Two of these links carry torque along a robot's thigh, from a crank at the hip to the shank at the knee. Please design one.

It joins two eccentrics 300 mm apart, each thrown 14 mm. On each sits a bearing 65 outside and 7 wide. Measured from the thigh's seam, the bearings lie between 1.5 and 8.5 mm. The other link runs on the far side of the seam.

Room: posts in the thigh stand 52 mm from both crank axes, and others 24.5 mm either side of the thigh's centreline. At 100 and 188 mm from the hip, guides support the link sideways: one face 1 mm from the seam, the other 9.75 mm.

The load is 7.6 kN, push and pull, reversing as the knee moves. We use 16 a year.

A link that pushes 7.6 kN must be stiff sideways as well as strong. It is milled from 7075 plate, with both eyes bored in one set-up so that their axes stay parallel and 300 apart.

The eyes are 75 across. With 14 of throw they reach 51.5, half a millimetre inside the posts. That leaves 5 mm of wall round the bearing, and the direct stress there is about 7,600 / 84 mm² = 91 MPa. Each bearing is pressed into a 64.96 seat against a 1 mm lip.

The bar is 20 wide, so it too passes its posts with 0.5 to spare. Between the eyes it is 8.3 thick and shifted away from the seam, to run 0.2 from one guide and 0.25 from the other. Unguided it would buckle sideways at about 7.5 kN, just under the load. The guides cut the longest span to 112 mm and raise this to over 50 kN. Wide blends of 45 radius lead the force into the eyes.

CAD program (CadQuery, mm):

```python
"""Short link. z = 0 is the eyes' face on the seam's side, 0.5 from the seam, and +z points away from the seam."""

import math

import cadquery as cq

BEARINGS = {"6801": (12, 21, 5, 6), "6805": (25, 37, 7, 22), "6903": (17, 30, 7, 18), "6810": (50, 65, 7, 60), "6815": (75, 95, 10, 149), "6816": (80, 100, 10, 150), "RB4010": (40, 65, 10, 160)}
SHORT, LONG = 300, 500
LINK_W = 20
LINK_T = 8
LINK_GAP = 0.5
EYE_D = {SHORT: 75, LONG: 73}
EYE_BLEND = 45
EYE_GRIP = 0.04
GUIDE = (12, 61, 2)
GUIDE_PLAY = 0.2
LINK_BAR_FROM = 64
LINK_RELIEF = GUIDE[2] / 2 + GUIDE_PLAY - LINK_GAP


def bone(length, end_d, width, blend):
    """Two round ends joined by a bar, with blended corners."""
    r, w = end_d / 2, width / 2
    # where the blend meets the bar (x, w) and the round end (tx, ty)
    x = math.sqrt((r + blend) ** 2 - (w + blend) ** 2)
    tx, ty = x * r / (r + blend), (w + blend) * r / (r + blend)
    return (
        cq.Workplane("XY")
        .moveTo(x, w)
        .lineTo(length - x, w)
        .tangentArcPoint((length - tx, ty), relative=False)
        .threePointArc((length + r, 0), (length - tx, -ty))
        .tangentArcPoint((length - x, -w), relative=False)
        .lineTo(x, -w)
        .tangentArcPoint((tx, -ty), relative=False)
        .threePointArc((-r, 0), (tx, ty))
        .tangentArcPoint((x, w), relative=False)
        .close()
    )


EYE_SEAT_D = BEARINGS["6810"][1] - EYE_GRIP

part = bone(SHORT, EYE_D[SHORT], LINK_W, EYE_BLEND).extrude(LINK_T)

# bearing seats with their lead-in
part = (
    part.faces(">Z")
    .workplane(origin=(0, 0, LINK_T))
    .pushPoints([(0, 0), (SHORT, 0)])
    .cboreHole(EYE_SEAT_D - 4, EYE_SEAT_D, BEARINGS["6810"][2])
)
part = (
    part.edges("%CIRCLE and >Z")
    .filter(lambda e: abs(e.radius() - EYE_SEAT_D / 2) < 1e-3)
    .chamfer(0.4)
)

# the bar is raised on top and relieved below
raised = cq.Workplane("XY", origin=(SHORT / 2, 0, LINK_T)).box(
    SHORT - 2 * LINK_BAR_FROM, LINK_W, 1, centered=(True, True, False)
)
relief = cq.Workplane("XY", origin=(SHORT / 2, 0, 0)).box(
    SHORT - 2 * LINK_BAR_FROM, LINK_W, LINK_RELIEF, centered=(True, True, False)
)
part = part.union(raised).cut(relief)

result = part
```
